- Joins two flat pieces of a walking toy's legs face to face so that they can turn on each other.
- Datum: the plane midway between the two pieces.
- Each piece is 7.8 mm thick and begins 0.1 mm from the datum. Its hole is 4.9 mm, with a counterbore 6.2 mm across and 0.8 mm deep in both faces.
- Other parts come as close as 8.0 mm to the datum on either side.
- Design load: 25 N across the pin when the legs are held; one cycle a second in walking, dry, against ABS and acetal.
- Children push it in and pull it out by hand, many times.
- Ten in each toy, 200,000 a year.

To turn freely, the shank is 4.7 mm in a 4.9 mm hole. A collar in the middle, 5.9 mm across and 1.6 mm thick, lies in the two facing counterbores, which with the gap are 1.8 mm deep. The pin is 15.8 mm long, so its ends stop 0.1 mm short of whatever passes. The collar's play lets the pin slide 0.1 mm either way, so an end can just touch; nothing presses it there, and it slides back.

Both ends snap. A 1 mm slit, 6.2 mm deep, splits each end into two prongs with lips 5.5 mm across. Each prong bends in 0.3 mm to pass the hole, and the slit still has 0.4 mm left. The lips have 40° ramps on both sides, so a child can also pull the pin out.

Acetal springs back and slides dry. A 3 mm bore makes the prongs supple; it narrows towards the middle so two core pins can draw out. The slit shank keeps about 9 mm², so 25 N gives about 3 MPa in shear. The load also tips the pin, which then bears 0.9 mm and 7.1 mm from the datum: 25 × 0.9 / 6.2 puts about 3.6 N on one prong, 5.4 mm from the slit's root. The prong's section modulus there is about 1.1 mm³, so it bends with about 18 MPa, well below acetal's yield of about 65 MPa. The mould splits along the pin.

The part in build123d (millimetres):

```python
"""Pivot pin."""

import math
from build123d import *

PITCH = 8
GAP = 0.1  # each side, inside the grid
STUD_D, STUD_H = 4.9, 1.8
BAR_GRIP = 3.18
LEAD_IN = 0.3
ROUND_DRAFT = 0.8
PIN_D = 4.7
PIN_BORE = 3
PIN_LIP_D, PIN_LIP_L, PIN_LIP_RAMP = 5.5, 0.9, 40  # over the lips; their length; the angle at which they go in and come out, with about 22 N
COLLAR_D, COLLAR_H = 5.9, 1.6
SLIT_W, SLIT_L = 1, 6.2
TOP = (Align.CENTER, Align.CENTER, Align.MAX)
LEAN = math.tan(math.radians(ROUND_DRAFT))


def turned(*points):
    """A solid of revolution about z from (radius, z) corners."""
    with BuildPart() as part:
        with BuildSketch(Plane.XZ):
            Polygon(*points, align=None)
        revolve(axis=Axis.Z)
    return part.part


def pin_bore(beams):
    """Corners (radius, z) of a pin's bore, from its upper end past its waist to its lower end."""
    low = GAP - PITCH
    waist = (beams - 1) * PITCH / 2 if beams else -COLLAR_H / 2
    upper = [(PIN_BORE / 2, beams * PITCH - GAP)] if beams else [(BAR_GRIP / 2, STUD_H), (BAR_GRIP / 2, 0)]
    return [*upper, (PIN_BORE / 2 - (waist - low) * LEAN, waist), (PIN_BORE / 2, low)]


d = PIN_D
beams = 1

def shank(n):
    end = n * PITCH - GAP
    return [(COLLAR_D / 2, COLLAR_H / 2), (d / 2, COLLAR_H / 2), (d / 2, end - LEAD_IN), (d / 2 - LEAD_IN, end)]

stud = [(COLLAR_D / 2, 0), (STUD_D / 2, 0), (STUD_D / 2, STUD_H - LEAD_IN), (STUD_D / 2 - LEAD_IN, STUD_H)]
ends = [Rot(180, 0, 0) * Pos(0, 0, PITCH - GAP)] + ([Pos(0, 0, beams * PITCH - GAP)] if beams else [])
# Each prong's lip is a crescent of the pin's own diameter, so that the squeezed end passes the hole.
stand = (PIN_LIP_D - PIN_D) / 2
rise, slant = stand + 0.05, math.tan(math.radians(PIN_LIP_RAMP))
nose = PIN_LIP_L - rise / slant
lip = turned((0, -PIN_LIP_L), (PIN_D / 2 - rise, -PIN_LIP_L), (PIN_D / 2, -nose), (PIN_D / 2 - nose * slant, 0), (0, 0))
bore = pin_bore(beams)
with BuildPart() as part:
    add(turned(*(shank(beams) if beams else stud), (0, bore[0][1]), (0, bore[-1][1]), *[(r, -z) for r, z in reversed(shank(1))]))
    with Locations(*ends), GridLocations(2 * stand, 0, 2, 1):
        add(lip)
    add(turned((0, bore[0][1]), *bore, (0, bore[-1][1])), mode=Mode.SUBTRACT)
    with Locations(*ends):
        Box(SLIT_W, COLLAR_D, SLIT_L, align=TOP, mode=Mode.SUBTRACT)

result = part.part
```
